Two hydraulic cylinders side by side raise the boom of our glazing machine. One cross pin joins both of them to the column at the bottom, and an identical pin joins them to the boom at the top: 80 pins a year.

From the middle of the pin outward, each side is the same. A fixed hub ends at 70 mm, with a 30 mm bore bush in its last 30 mm. The cylinder's eye follows, 34 mm wide, centred at 87.5 mm, also bushed for 30 mm. Nothing supports the pin outside the eyes.

At the relief valve's 210 bar each 55 mm cylinder pushes with 50 kN, both the same way. The pin turns a little with every lift. It must not wander out, and it has to come out for service. Outdoor use.

The eyes hang outside the hub, so this pin works in bending. From the middle of an eye to the middle of the nearest bush is 32.5 mm, and 50 kN there makes 1.6 kN m. A 30 mm round has a section modulus of 2,650 mm³, so the stress is about 610 MPa.

The bushes fix the diameter, so the material has to answer. Plain structural steel would bend. 42CrMo4, oil-quenched and tempered to 36 HRC, yields at about 950 MPa, a margin of 1.5.

I turn it with grinding stock, harden it, then grind it to 29.95 mm. That gives the bushes a true, smooth surface and takes off any warp from the quench. Zinc plating keeps rust away.

It is 209 mm long, flush with the outer faces of the eyes. Each end is tapped M10, 20 mm deep, for a screw and a large washer that keep pin and eyes in place. Chamfers of 1 mm lead it through four bushes.

CAD program (OpenSCAD, mm):

```openscad
// Lift pin.

$fn = 96;

PIN_PLAY = 0.05;  // comes off the pin
LEAD = 1;  // lead-in chamfer
PITCH = 1.5;
PIN_THREAD = 10;
PIN_TAPPED = 20;
PIN_DRILLED = 26;
LIFT_Y = 87.5;
LIFT_EYE_W = 34;

// The tapped hole in an end at z, from its mouth to the drill's point.
function end_hole(z) =
    let (core = (PIN_THREAD - PITCH) / 2)
    [
        [PIN_THREAD / 2, z],
        [PIN_THREAD / 2, z - PIN_TAPPED],
        [core, z - PIN_TAPPED],
        [core, z - PIN_DRILLED],
        [0, z - PIN_DRILLED - core * tan(31)]
    ];

// A round piece from its half section [radius, z].
module turned(profile) {
    rotate_extrude()
        polygon(profile);
}

d = 30;
length = 2 * LIFT_Y + LIFT_EYE_W;
r = (d - PIN_PLAY) / 2;
h = length / 2;
end = concat([[r, h - LEAD], [r - LEAD, h]], end_hole(h));

turned(concat([for (i = [len(end) - 1 : -1 : 0]) [end[i][0], -end[i][1]]], end));
```
